Our 102 kg unmanned aircraft lands on its belly on paved pads. We want a replaceable rubbing piece under the rear of the belly, one on each side, so 80 a year.

The belly is lowest at its centre line and rises outboard at 3°. The piece lies flat on that slope with its middle 112 mm from the centre line, and it must touch the ground before the centre does. Two M4 countersunk screws, 70 mm apart fore and aft, pass through the skin to a backing inside.

Allow for 1,000 N on one piece when the aircraft comes down on one side, with some forward sliding. It sees rain, grit and spilt petrol.

At 112 mm out, the skin is 112 x tan 3° = 5.9 mm above the belly's lowest line. An 8 mm thick skid therefore stands about 2 mm proud of it and touches first.

HDPE slides well on paving and bears petrol and water. The section is a plain rectangle, so I saw it from 26 mm wide strip. It is 130 mm long on the skin and 102 mm on the ground. The bevelled ends ride over small edges when the aircraft slides. One skid's 1,000 N gives 1,000 / (102 x 26) = 0.4 MPa on average; the sole tilts by 3°, so its inboard edge bears more at first.

Two 4.5 mm holes each have a 9 mm counterbore, 2.5 mm deep from the sole, with the countersink at its bottom. Screw heads level with the sole would have no wear depth over them: steel would rub on the paving from the first landings and could strike sparks near spilt petrol. The skid may lose 2 mm at the screws and, as it wears level, 4.5 x tan 3° = 0.2 mm more at a head's inboard rim, so 2.5 mm keep the heads off the ground. 8 - 2.5 - 2.25 = 3.25 mm of HDPE remain under the countersink. Change the skid once 2 mm have worn off at the screws, for then the belly's centre begins to touch.

The model, in build123d:

```python
"""Belly skid, drawn upside down: x runs fore and aft, z = 0 lies on the skin, and z points to the ground."""

import math
from functools import cache
from build123d import *

SKID = (130, 26, 8)
SKID_PITCH = 70
SKID_RAMP = 60
HEAD_DEEP = 2.5  # the screw heads lie that far inside the sole, of which 2 mm may wear off
UP = (Align.CENTER, Align.CENTER, Align.MIN)
CUT = Mode.SUBTRACT


def tan(degrees):
    return math.tan(math.radians(degrees))


def grid(long, wide, z=0):
    return [Pos(x, y, z) for x in {-long / 2, long / 2} for y in {-wide / 2, wide / 2}]


def boss(places, d, a, b, mode=Mode.ADD):
    """A round from z = a to z = b of each place."""
    with Locations(*[at * Pos(0, 0, min(a, b)) for at in places]):
        Cylinder(d / 2, abs(b - a), align=UP, mode=mode)


def bore(places, d, a, b):
    boss(places, d, a, b, CUT)


def sink(places, d):
    """A 90 degree countersink of that diameter, below z = 0 of each place."""
    with Locations(*[at * Pos(0, 0, -d / 2 + 0.5) for at in places]):
        Cone(0.5, d / 2, d / 2 - 0.5, align=UP, mode=CUT)  # it ends at z = 0, so as not to undercut a counterbore


CLEAR = {3: 3.4, 4: 4.5, 5: 5.5, 6: 6.6, 8: 9, 10: 11}


def prism(plane, corners, a, b, r=0, mode=Mode.ADD):
    """A polygon on that plane, from a to b along its normal."""
    with BuildSketch(plane.offset(min(a, b))) as plan:
        Polygon(*(corners if sum(p[0] * q[1] - p[1] * q[0] for p, q in zip(corners, corners[1:] + corners[:1])) > 0 else corners[::-1]), align=None)
        if r:
            fillet(plan.vertices(), r)
    extrude(plan.sketch, abs(b - a), dir=plane.z_dir, mode=mode)


@cache
def make_belly_skid():
    long, wide, thick = SKID
    with BuildPart() as skid:
        prism(Plane.XZ, [(-long / 2, 0), (long / 2, 0), (long / 2 - thick * tan(SKID_RAMP), thick), (-long / 2 + thick * tan(SKID_RAMP), thick)], -wide / 2, wide / 2)
        bore(grid(SKID_PITCH, 0), CLEAR[4], 0, thick)
        heads = grid(SKID_PITCH, 0, thick - HEAD_DEEP)
        bore(heads, 9, 0, HEAD_DEEP)
        sink(heads, 9)
    return skid.part


result = make_belly_skid()
```
